Between the winding and the steel core of a 400 V servo motor we need an electrical barrier, one per motor, 1,200 motors a year.

The core is a ring with a bore of 74.2 mm, 84 mm long; take its front face as zero. The winding is a finished ring of taped coils, 73.45 mm outside, that slides into the bore from the front once the barrier is in place. At the front the coils run straight for 1.7 mm beyond the core and then flare outward; at the rear they bend inward. Resin is then cast round everything under vacuum.

The winding reaches about 133 °C. Heat has to pass through the barrier into the core, so every tenth of a millimetre counts. The core's sharp edges must not reach the coils.

Between core and coils there is 0.375 mm a side, and the coils must still slide. That leaves room for a film, not a moulding. I take spiral-wound polyester tube with a 0.2 mm wall, cut to length. A closed tube has no open seam between copper and steel, as a rolled sheet would, and it needs no tooling.

Its outside is 74.1 mm, 0.05 mm a side under the core's bore, so it goes in by hand and is bonded there. Its inside is 73.7 mm and gives the winding 0.125 mm a side to slide. The resin fills what is left, so no air stays in the heat's path.

The tube is 87 mm long and stands 1.5 mm out of the core at each end. That covers the core's edges and lengthens the path over the surface, and at the front it ends just before the coils flare outward.

CAD program (FreeCAD, mm):

```python
"""Yoke insulation. Spiral-wound polyester, class F: it has no open seam between copper and yoke.

Its origin is on the axis at the tube's front end, 1.5 in front of the core's front face; +Y points to the rear.
"""

import FreeCAD as App
import Part
from FreeCAD import Vector

SHEET, SHEETS = 0.5, 168
STACK_L = SHEET * SHEETS
YOKE_ID = 74.2
FILM_T, FILM_OVERHANG, FILM_PLAY = 0.2, 1.5, 0.1


def tube(outer_d, wall, length):
    origin, axis = Vector(0, 0, 0), Vector(0, 1, 0)
    outer = Part.makeCylinder(outer_d / 2, length, origin, axis)
    inner = Part.makeCylinder(outer_d / 2 - wall, length, origin, axis)
    return outer.cut(inner)


YOKE_FILM = (YOKE_ID - FILM_PLAY, FILM_T, STACK_L + 2 * FILM_OVERHANG)

result = tube(*YOKE_FILM)
Part.show(result)
```
